- The prop at the back of a folding step ladder.
- Datum: the hinge, 1,047 mm above the floor. Each leg turns there on a 6 mm pin, between cheeks 26 mm apart. The cheeks' centres are 438 mm apart across the ladder, and only 22 mm is free above the pin.
- Open, the legs lean 13 degrees, feet to the rear.
- Down each leg from the hinge: a crossbar fixed to its rear face at 134 mm, diagonal strips to the same face at 375 and 675 mm, and a spreader's 6 mm pin through its sides at 475 mm.
- Plastic shoes at the bottom corners lift the frame 3 mm off the floor. Each is held by a 5 mm rivet that runs right through the sides of the leg, 990 mm down from the hinge.
- Load: 61 N·m of bending in each leg at the spreader's pin, or 100 N·m in one leg when a 120 kg user stands near a step's end.
- Wet floors. 60,000 a year.

Two legs and a cross member at the floor can be one bent tube, with no joints to weld and no open ends standing in the wet. So the frame is a U of 25 mm S355 tube, which fits the cheeks with 0.5 mm each side. Its base runs across at the floor.

A 0.9 mm wall has a section modulus of 396 mm³, so 61 N·m gives 154 MPa and 100 N·m gives 253, against 355. The spreader's hole goes through the sides of the leg, near the bending axis, where it weakens the tube least.

The two bends have a 60 mm radius, 2.4 times the diameter. Each leg ends 12 mm above its pin, which leaves room for a plug as it swings. The diagonals need holes in the rear wall only, while the crossbar's go right through. Water that gets in runs to the base, so a 4 mm hole drains it from underneath. The tube is pierced and powder coated.

The part in OpenSCAD (millimetres):

```openscad
/* Rear frame. */

$fn = 96;

TUBE = 25;
REAR_R = 60;
REAR_WALL = 0.9;
BAR_WALL = 1.2;
LEG_Y = 219;  // middle to a leg's axis
FRONT_LEAN = 23;  // from upright
REAR_LEAN = 13;
KNEE = 1103;  // up the front leg, where the handrail leans back
KNEE_BEND = 27;
HINGE_ALONG = 94;  // the rear frame's pivot, along and under the handrail
HINGE_DROP = 38;
REAR_TOP = 12;  // rear leg above its pivot
SPREADER_AT = 475;  // down the rear leg from its pivot
BRACE_AT = [375, 675];
BAR = 16;
DRAIN = 4;
TREADS = 4;
RISE = 240;
TREAD_H = 32;
Z_PROUD = 0.5;
SHOE_WALL = 3;
SHOE_RIVET_AT = 68;
HOLE = 6.4;
SMALL_HOLE = 5.4;
BLIND_HOLE = 5.1;
RAIL_LEAN = FRONT_LEAN + KNEE_BEND;
HINGE_Z = KNEE * cos(FRONT_LEAN) + HINGE_ALONG * cos(RAIL_LEAN) - HINGE_DROP * sin(RAIL_LEAN);
REAR_L = (HINGE_Z - TUBE / 2 - SHOE_WALL) / cos(REAR_LEAN);
BAR_X = TUBE / 2 + BAR_WALL;
BAR_AT = (HINGE_Z + BAR_X * sin(REAR_LEAN) - TREADS * RISE + TREAD_H + Z_PROUD + BAR / 2) / cos(REAR_LEAN);
SIDES = [-1, 1];
EPS = 0.01;

module rear_holes() {
    translate([0, 0, -REAR_L - TUBE / 2 - EPS])
        cylinder(d = DRAIN, h = TUBE / 2 + EPS);

    for (s = SIDES) translate([0, s * LEG_Y, 0]) {
        // across
        for (hole = [[0, HOLE], [SPREADER_AT, HOLE], [REAR_L - SHOE_RIVET_AT, SMALL_HOLE]])
            translate([0, 0, -hole[0]])
                rotate([90, 0, 0])
                    cylinder(d = hole[1], h = TUBE + 2 * EPS, center = true);

        // behind
        translate([0, 0, -BAR_AT])
            rotate([0, 90, 0])
                cylinder(d = HOLE, h = TUBE + 2 * EPS, center = true);
        for (z = BRACE_AT)
            translate([0, 0, -z])
                rotate([0, 90, 0])
                    cylinder(d = BLIND_HOLE, h = TUBE / 2 + EPS);
    }
}

// solid U of radius r along the tube's axis, legs up to z = top
module path(r, top) {
    for (a = [0, 180]) rotate([0, 0, a]) {
        translate([0, LEG_Y, -REAR_L + REAR_R - EPS])
            cylinder(r = r, h = top + REAR_L - REAR_R + EPS);
        translate([0, LEG_Y - REAR_R, -REAR_L + REAR_R])
            rotate([0, 90, 0])
                rotate_extrude(angle = 90, $fn = 192)
                    translate([REAR_R, 0])
                        circle(r = r, $fn = 96);
    }
    translate([0, 0, -REAR_L])
        rotate([90, 0, 0])
            cylinder(r = r, h = 2 * (LEG_Y - REAR_R + EPS), center = true);
}

module frame() {
    difference() {
        path(TUBE / 2, REAR_TOP);
        path(TUBE / 2 - REAR_WALL, REAR_TOP + 1);
        rear_holes();
    }
}

frame();
```
